Two 9 mm cables run side by side through a hollow gear shaft in a robot's forearm, whose 29 mm bore spins at up to 3,600 rpm; this part keeps them from touching it. It is carried by a slow-turning flange with a bore of 28 mm, 9 mm deep. Measured from the flange's rear face, the spinning bore begins 3 mm away and ends at 79 mm; on the flange's front face, a circle of 48 mm diameter is free between the screw heads. Forty a year are needed.

The gap is small: two 9 mm cables need 18 mm, and the spinning bore is 29 mm. A thin steel tube fits between. With 22 mm inside and 26 mm outside, it has a 2 mm wall and stays 1.5 mm clear of the shaft all round.

It reaches 82 mm behind the flange, 3 mm past the end of the spinning bore, so the cables never meet its spinning edge.

At the other end the tube thickens to 27.96 mm, which leaves 0.04 mm in the 28 mm bore for retaining compound. A collar of 34 mm diameter and 3 mm thickness stops it against the flange's front and stays inside the free circle. A 1 mm taper leads it in.

All this is round, so I turn it from C45 bar in one piece, and blacken it.

The cables rub on both ends of the 22 mm hole as the flange turns, and a sharp edge there can cut their jackets. So I round both edges to a 1 mm radius, which leaves 1 mm of the wall's end flat.

CAD program (CadQuery, mm):

```python
"""Cable sleeve."""

import cadquery as cq

CABLE_SLEEVE = [(11, -82), (13, -82), (13, 0), (13.98, 1), (13.98, 9), (17, 9), (17, 12), (11, 12)]  # lines the gear shaft's spinning bore; both ends of its hole are rounded, to spare the cables

result = (
    cq.Workplane("XZ")
    .polyline(CABLE_SLEEVE)
    .close()
    .revolve(360, (0, 0), (0, 1))
    .edges(cq.selectors.RadiusNthSelector(0))
    .fillet(1)
)
```
